End cap for the undriven end of a robot vacuum's cleaning roller. It closes the roller and carries the steel pin on which that end turns.

Distances run outward from the end face of the roller's core.
- Core: 22 mm across, with a square bore of 8 mm whose corners have a 1 mm radius. The cap is cemented in.
- Four strips lie in open slots of the core, with feet out to radius 8.8 and bases out to 11.8. The cap must keep them from sliding out.
- Pin: 3 × 16 mm, grooved over 6.5 mm at one end for pressing into plastic.
- A fixed bearing block starts at 4.6 mm and needs at least 8 mm of pin.
- Load at the pin: about 6 N in a jam close to this end; up to 1,100 rpm.
- Keep within 18 mm of the axis up to 3 mm from the core, and well within 11 mm beyond that, where the plate of the roller's guard passes under the cap.
- 100,000 a year, exposed to dust and hair.

A disc, a spigot and a seat for the pin make up the cap, moulded in ABS so that it cements well to a plastic core.

The disc is 25 mm across and 2 mm thick. At radius 12.5 it covers the slots and the bases of all four strips. The square spigot is 7.94 mm across and 8 mm long, which leaves a thin gap for cement; its corners are rounded to 1.2 mm, so they clear those of the bore.

The pin's hole is 2.96 mm across and 6.9 mm deep, enough for the whole grooved length. It starts in an 11 mm boss that ends at 4.3 mm, 0.3 mm short of the bearing block, and 9.1 mm of pin stand out.

From the inner end the spigot is cored by a 4.4 mm hole. A floor of 1 mm remains behind the pin, and the spigot's walls come down to about 1.7 mm, so they don't sink.

CAD program (CadQuery, mm):

```python
"""Roller idle cap."""

import math
import cadquery as cq

WALL = 2
DRAFT = 1
TALL_DRAFT = 0.6
ROLLER_CORE_D = 22
CORE_BORE = 8
ROLLER_PIN_D = 3


def tan(degrees):
    return math.tan(math.radians(degrees))


def post(x, y, d, z0, z1, draft=DRAFT):
    """A round post or pocket, d across at its tip z1 and wider at its root z0."""
    length = abs(z1 - z0)
    return cq.Solid.makeCone(
        d / 2 + length * tan(draft),
        d / 2,
        length,
        cq.Vector(x, y, z0),
        cq.Vector(0, 0, 1 if z1 > z0 else -1),
    )


def roller_cap(pin_d, pin_depth):
    """z = 0 is the end of the core, into which the square spigot is cemented."""
    half = CORE_BORE / 2 - 0.03
    profile = cq.Sketch().rect(2 * half, 2 * half).vertices().fillet(1.2)
    spigot = cq.Workplane("YX").placeSketch(profile).extrude(8, taper=TALL_DRAFT)
    return (
        cq.Workplane("XY")
        .circle((ROLLER_CORE_D + 3) / 2)
        .extrude(WALL)
        .faces(">Z")
        .workplane()
        .circle(11 / 2)
        .extrude(4.3 - WALL)
        .union(spigot)
        .cut(cq.Workplane(obj=post(0, 0, 4.4, -8, -3.6)))
        .faces(">Z")
        .workplane(origin=(0, 0, 4.3))
        .hole(pin_d, pin_depth)
    )


result = roller_cap(ROLLER_PIN_D - 0.04, 4.3 + 2.6)
```
